200,000 servo motors a year need a front end that bolts to the machine and carries the front bearing. Datum: mounting face z 0, shaft axis; z rearward.
- Machine: 60 square, pilot 50 h7 and 3 high, four M4 screws on a 70 circle at 45°.
- Bearing: 32 outside, z 5.2 to 14.2, 383 N radial; it must slide as the shaft grows. A wave washer, 31.6 outside and 1.6 high, pushes on its front with 50 N.
- Lip seal: 22 outside, z 0.5 to 3.5, on a 14 shaft.
- Motor frame: seam z 8, mouth 55.4 to z 17, O-ring 53 × 1.5; M3 threads at (−16.6, 26.5) and every 90°. Screw heads 5.5 × 3 on 0.8 washers may not stand out in front of z 0.
- Live coil ends, radius 16 to 24.5: from z 14.8 outside radius 19.8, from z 15.2 outside 19.3, from z 15.7 further in; keep 1.5 away.
- Oil mist and hosing, IP67 at the frame joint.

One piece must line up pilot, seal, bearing and frame. It is die-cast in aluminium A380 and turned from both sides, as casting alone cannot hold these fits.

The bearing seat is 32.01, so the outer ring can slide under the washer's 50 N. The spigot is 55.37 in the 55.4 mouth. Its groove floor at 53.1 squeezes the 1.5 cord to 1.15.

A solid block between bearing and spigot would be heavy and slow to cool in the die. A cored ring takes its place. It leaves a bearing wall of over 2 mm, tied to the spigot by six ribs, 2.5 thick at the foot. The hub ends at z 13.5, about 2 mm from the nearest wire.

The M3 heads lie in slots 7 wide and 4 deep, so head and washer, 3.8 together, stay below the mounting face. The slots run out to the edges. The pilot also has a 28 mm recess round the shaft.

The model, in CadQuery:

```python
"""Front flange."""

import math
import cadquery as cq

SIDE, CORNER_R = 60, 5
PILOT_D = 50
PILOT_H = 3
PILOT_PLAY = 0.01
MOUNT_PCD, MOUNT_HOLE, MOUNT_CHAMFER = 70, 4.5, 0.25
EAR_Z = 6.5
SEAM_Z = 8
FLAT_W, RELIEF_R, EDGE_R = 40.4, 6, 2.5
CAST_R = 0.6
SCREW_OUT = 26.5
SCREW_ALONG = 16.6
FLANGE_SCREWS = [(-SCREW_ALONG, SCREW_OUT), (-SCREW_OUT, -SCREW_ALONG), (SCREW_ALONG, -SCREW_OUT), (SCREW_OUT, SCREW_ALONG)]
M3_CLEAR = 3.4
LEAD_IN = 0.4
BEARING_PLAY = 0.01
SLIP = 0.03  # spigots
FRONT_BEARING = (15, 20.4, 21, 32, 9)  # 6002: bore, over the inner ring, inside the outer ring, outside, width
SEAL_OD = 22
SEAL_Z = 0.5
WAVE_Z = 3.6
GROOVE_W = 2
GROOVE_LAND = 1.2
FLANGE_GROOVE_D = 53.1
FLANGE_DRAFT = 1
RECESS_D, RECESS_Z, THROAT_D = 28, -0.5, 18
SLOT_W, SLOT_DEPTH = 7, 4
MOUTH_D, SPIGOT_Z = 55.4, 12.5  # spigot into the frame
HUB_END_Z = 13.5  # over 1.5 clear of the coils
POCKET = [(18.2, 16), (19, 1), (22, 1), (24.1, 3.5), (24.8, 16)]  # cored ring round the bearing hub
RIBS, RIB_T, RIB_Z, CORE_DRAFT = 6, 2.6, 9, 3


def lean(length, angle):
    return length * math.tan(math.radians(angle))


def half_section(*points):
    """A closed outline of (r, z) points, ready to revolve about z."""
    return cq.Workplane("XZ").polyline(points).close()


def body_section(side, flat, start, height):
    return (
        cq.Workplane("XY", origin=(0, 0, start))
        .rect(side, flat)
        .extrude(height)
        .union(cq.Workplane("XY", origin=(0, 0, start)).rect(flat, side).extrude(height))
        .edges("|Z exc (<X or >X or <Y or >Y)")
        .fillet(RELIEF_R)
        .edges("|Z and (<X or >X or <Y or >Y)")
        .fillet(EDGE_R)
    )


def flange_plate():
    """The square plate, with its ears set back from the seam."""
    inside = SIDE / 2 + 1
    behind_ears = (
        cq.Workplane("XY", origin=(0, 0, EAR_Z))
        .rect(SIDE + 4, SIDE + 4)
        .extrude(SEAM_Z)
        .cut(body_section(SIDE, FLAT_W, EAR_Z, SEAM_Z))
        .edges(cq.selectors.BoxSelector((-inside, -inside, EAR_Z - 0.1), (inside, inside, EAR_Z + 0.1)))
        .fillet(CAST_R)
    )
    outline = cq.Sketch().rect(SIDE, SIDE).vertices().fillet(CORNER_R)
    return cq.Workplane("XY").placeSketch(outline).extrude(SEAM_Z, taper=FLANGE_DRAFT).cut(behind_ears)


def flange_pocket():
    outline = cq.Sketch().polygon([*POCKET, POCKET[0]]).vertices("not >Y").fillet(1)
    top = RIB_T / 2 - lean(RIB_Z, CORE_DRAFT)
    rib = (
        cq.Workplane("YZ", origin=(-5, 0, 0))
        .polyline([(-RIB_T / 2, 0), (RIB_T / 2, 0), (top, RIB_Z), (-top, RIB_Z)])
        .close()
        .extrude(10)
        .val()
    )
    ribs = cq.Workplane("XY").polarArray(21.5, 0, 360, RIBS).eachpoint(lambda loc: rib.moved(loc))
    return (
        cq.Workplane("XZ")
        .placeSketch(outline)
        .revolve()
        .cut(ribs)
        .faces("%PLANE")
        .filter(lambda f: 2 <= f.Center().z <= RIB_Z + 0.1)
        .edges()
        .fillet(CAST_R)
    )


def flange_spigot_outline():
    r, groove, z = (MOUTH_D - SLIP) / 2, FLANGE_GROOVE_D / 2, SEAM_Z + GROOVE_LAND
    return [(r, SEAM_Z), (r, z), (groove, z), (groove, z + GROOVE_W), (r, z + GROOVE_W), (r, SPIGOT_Z - LEAD_IN), (r - LEAD_IN, SPIGOT_Z)]


def flange_bore_outline():
    seat = (FRONT_BEARING[3] + BEARING_PLAY) / 2
    return [(seat + LEAD_IN, HUB_END_Z), (seat, HUB_END_Z - LEAD_IN), (seat, WAVE_Z), (SEAL_OD / 2 + LEAD_IN, WAVE_Z), (SEAL_OD / 2, WAVE_Z - LEAD_IN), (SEAL_OD / 2, SEAL_Z), (THROAT_D / 2, SEAL_Z)]


def flange_recess_outline():
    return [(RECESS_D / 2 + LEAD_IN, -PILOT_H), (RECESS_D / 2, LEAD_IN - PILOT_H), (RECESS_D / 2, RECESS_Z), (THROAT_D / 2, RECESS_Z)]


pilot = (PILOT_D - PILOT_PLAY) / 2
flange = (
    flange_plate()
    .union(half_section((0, -PILOT_H), (pilot - LEAD_IN, -PILOT_H), (pilot, LEAD_IN - PILOT_H), (pilot, 0), (0, 0)).revolve())
    .union(half_section((0, SEAM_Z), *flange_spigot_outline(), (21, SPIGOT_Z), (21, HUB_END_Z), (0, HUB_END_Z)).revolve())
    .cut(flange_pocket())
    .cut(half_section((0, HUB_END_Z), *flange_bore_outline(), *flange_recess_outline()[::-1], (0, -PILOT_H)).revolve())
)

# screw slots, open to the edges
slot = (
    cq.Workplane("XY")
    .center(-SCREW_ALONG, SCREW_OUT + SLOT_W / 2)
    .slot2D(2 * SLOT_W, SLOT_W, 90)
    .extrude(SLOT_DEPTH)
)
for i in range(4):
    flange = flange.cut(slot.rotate((0, 0, 0), (0, 0, 1), 90 * i))

flange = flange.cut(cq.Workplane("XY").pushPoints(FLANGE_SCREWS).circle(M3_CLEAR / 2).extrude(HUB_END_Z))

mount_hole = half_section(
    (0, 0),
    (MOUNT_HOLE / 2 + MOUNT_CHAMFER, 0),
    (MOUNT_HOLE / 2, MOUNT_CHAMFER),
    (MOUNT_HOLE / 2, HUB_END_Z),
    (0, HUB_END_Z),
).revolve().val()
flange = flange.cut(
    cq.Workplane("XY").polarArray(MOUNT_PCD / 2, 45, 360, 4).eachpoint(lambda loc: mount_hole.moved(loc))
)

result = flange
```
